On a sack lifter's handle this piece carries two lever valves and a regulator, all worked by hand and all with M22 x 1.5 necks 12 mm long and 5 mm nuts. It is welded to the rear of two level bars whose backs lie in one plane and whose axes are 130 mm apart; measured from the middle of the lower bar, the handle's upright has its axis 166 mm to one side, and its 20 mm tube bends into the upper bar at a 45 mm radius. Behind it, each valve is 35 mm high and reaches 15 mm from its neck toward the middle and 73 mm toward the upright, and the regulator is 35 mm square. The two levers are worked with one hand each; 300 a year.

Hand forces are small, so the plate is 3 mm S235, laser-cut in one pass and left flat. With the nut it uses 8 mm of each 12 mm neck.

It is 130 mm high, so its upper and lower edges lie along the backs of the two bars, where they are welded. It runs from the middle 155 mm toward the upright. A square upper corner would poke out past the tube's bend, so it is rounded by 32 mm and stays hidden behind it.

Measured from the middle of the lower bar, the holes are at 19 across and 90 up, 110 and 30, and 122 and 92. The upper valve's body ends at 92 mm and the regulator begins at 104.5, which leaves 12.5 mm between them. The second valve sits lower, 91 mm across and 60 mm down from the first, so two hands do not collide. The holes are 22.5 mm, an easy fit on the necks.

The model, in CadQuery:

```python
"""Valve plate. Its rear face is z = 0; the middle of the lower bar is at x = 0, y = 30, and X runs toward the upright."""

import cadquery as cq

M22F_D = 22
HANDLE_TOP = 160
CROSS_Z = 30
PANEL_T, PANEL_FROM, PANEL_TO, PANEL_CORNER = 3, 0, 155, 32
JAW_VALVE, LIFT_VALVE, BALANCER = (19, 120), (110, 60), (122, 122)

result = (
    cq.Workplane("XY")
    .moveTo(PANEL_FROM, CROSS_Z)
    .rect(PANEL_TO - PANEL_FROM, HANDLE_TOP - CROSS_Z, centered=False)
    .extrude(PANEL_T)
    .edges("|Z and >X and >Y")
    .fillet(PANEL_CORNER)
    .cut(
        cq.Workplane("XY")
        .pushPoints([JAW_VALVE, LIFT_VALVE, BALANCER])
        .circle(M22F_D / 2 + 0.25)
        .extrude(PANEL_T)
    )
)
```
